This shaft joins a pipette's handle to its disposable tip and houses the piston's seal. Depths run from the face clamped to the handle, in mm.

- Handle: flat ring, radius 6 to 8.6. The nut's 17.9 thread core passes over the shaft's top; its ledge, with a 16.3 hole, clamps at depth 2.5.
- Seal, at 21: an 11.1 retainer and 7.4 seal flange on a flat floor, with a 2 × 1.5 O-ring squeezed beneath. A 10.2 spring presses them with 4.4 to 6.8 N.
- Piston: 1.32 across, reaching 43.4.
- Tip: bore 5.5, depth stop at 96, rim 5.5 higher; pushed on with about 9 N.
- Ejector: 6.2 collar bore from 78 to 89, sliding 9 down. Its arm is a channel, whose floor lies 3.8 from the axis at 56, 4.8 at 50, 5.8 at 30.5, then slants away. Its lips curl in nearer: 3.43 from the axis at 56, 3.89 at 52, 4.15 at 50, 4.95 at 30.5 and 7.77 at 22.

Keep dead air small. It meets sample vapour and 121 °C steam. 20,000 a year.

Steam and sample vapour point to PVDF. It is moulded in a one-piece cavity, because a parting line across the tip seat could leak.

The seat tapers from 5.55 mm at the tip's rim to 5.44 mm at the stop. The 5.5 mm tip therefore starts easily and seals near its rim, then bottoms on a square shoulder. A slim nose runs 10 mm further, touching nothing, to fill dead air inside the tip.

The airway narrows from 3.3 mm under the seal to 0.86 mm near the tip. This clears the piston, gives the long core pin a stout root and keeps that length to π/12 × 73 × (3.3² + 3.3 × 0.86 + 0.86²) = 280 mm³.

Under the seal's floor a 45° cone forces the O-ring inward as the spring presses it down. Just below the seal the outside drops from 15.2 to 9.2 mm, which lets the ejector's arm lie close. Its lips set the shaft's radius at two depths: 4 mm at depth 52 would run into them by 0.11 mm at rest, and 7.8 mm at depth 22 by 0.03 mm. The radii there are therefore 3.7 and 7.6 mm, which leaves 0.19 and 0.17 mm clear.

The model, in OpenSCAD:

```openscad
// Shaft, tip downward. The face clamped to the handle is at z = -8, so depth d is at z = -8 - d.

$fn = 96;

seal_z = -29;
seat_r = 3.1;
tip_shoulder = -104;

// outlines of [radius, z]
shaft = [
    [7.8, -8.4], [7.9, -8], [8.75, -8], [8.75, -10.5], [8, -10.5], [7.6, -30], [4.6, -32], [3.7, -60], [3.15, -61.5],  // 7.6 and 3.7 clear the lips of the ejector's arm
    [2.72, tip_shoulder + 0.2], [2.5, tip_shoulder], [2, tip_shoulder], [1.75, -113.4], [1.35, -114]
];
airway = [[0.55, -114], [0.43, -103.5], [1.65, seal_z + 1.65 - seat_r]];  // 0.28 ml of dead air
spring_seat = [[seat_r, seal_z], [5.7, seal_z], [5.9, shaft[0][1]]];  // the return spring seats the O-ring in a 45 degree cone

rotate_extrude()
    polygon(concat(shaft, airway, spring_seat));
```
